- Upper end of a drone's removable landing leg; it joins the strut to a socket on the body.
- Datum: centre of the butting face, x down along the strut.
- Socket, above the face: pocket 20 × 21 with corners of 7, narrowing evenly to 17.8 × 18.8 at 43 deep. The 21 lies in the plane in which the leg leans.
- Strut: carbon tube, 26 outside and 24 inside, upper end at x 20.5.
- Clamping sleeve round the joint: bore 32.2 at the face and 31.8 at x 20.5. There a lip of 28.3 bore pulls this part upward.
- Bad landing: 25 N m of bending at the face, 23 N m at the strut's end, both in the plane of lean, with 242 N of push along the strut.
- Fitted and removed by hand, outdoors.
- 6,000 a year.

Three neighbours meet in one short piece, and all its surfaces can be drafted along one axis, so it is die-cast in A380 and used without machining.

The tenon is 22 long and keeps about 0.13 of play a side in the pocket, so it slips in by hand and its flats stop the leg from turning. If it took the whole 25 N m alone, the stress at its root would be about 28 MPa, low for this alloy.

The round middle is 32 across and tapers 0.6° to guide the sleeve. It ends in a shoulder at x 20.5, where the sleeve's lip pulls and the strut butts.

The spigot, 23.8 across at the shoulder and drafted to 23.2 near its end, reaches 29.5 into the tube and leaves a gap for glue that grows from 0.1 to 0.4 a side. Where it meets the shoulder, 23 N m gives 28 MPa again. A bore from below hollows the piece, widening downward so that the core draws, and leaves 3 mm closed at the tenon's end, where the metal enters.

The part in CadQuery (millimetres):

```python
"""Leg plug."""

from math import radians, tan
import cadquery as cq

BOND = 0.1  # glue line in cast and moulded seats
TUBE_WALL = 1
SEAT_R, SEAT_TAPER = 16, 0.6
SLEEVE_LIP = 20.5


def seat(x):
    """Radius of the drafted seat that guides the sleeve."""
    return SEAT_R - x * tan(radians(SEAT_TAPER))


def turned(profile):
    """A profile of (x, radius) revolved about the X axis."""
    return cq.Workplane("XY").polyline(profile).close().revolve(360, (0, 0, 0), (1, 0, 0))


STRUT_D = 26
TENON = (21, 20)  # keys the leg against turning


def tenon_section(x, inset):
    """The tenon's rounded outline, drawn in by inset, at x along the leg."""
    w, h = TENON
    return (
        cq.Sketch()
        .rect(w - 2 * inset, h - 2 * inset)
        .vertices()
        .fillet(7 - inset)
        .moved(cq.Location(cq.Vector(0, 0, x)))
    )


plug = turned([
    (0, 0),
    (0, SEAT_R),
    (SLEEVE_LIP - 0.4, seat(SLEEVE_LIP)),
    (SLEEVE_LIP, seat(SLEEVE_LIP) - 0.4),
    (SLEEVE_LIP, STRUT_D / 2 - TUBE_WALL - BOND),
    (49, STRUT_D / 2 - TUBE_WALL - 0.4),
    (50, 11.3),
    (50, 0),
])

tenon = (
    cq.Workplane("YZ")
    .placeSketch(tenon_section(-22, 1.4), tenon_section(-21, 0.66), tenon_section(0, 0.13))
    .loft(ruled=True)
)

bore = turned([(-19, 0), (-19, 6.4), (3, 7.2), (5, 9), (50, 10), (50, 0)])

result = plug.union(tenon).cut(bore)
```
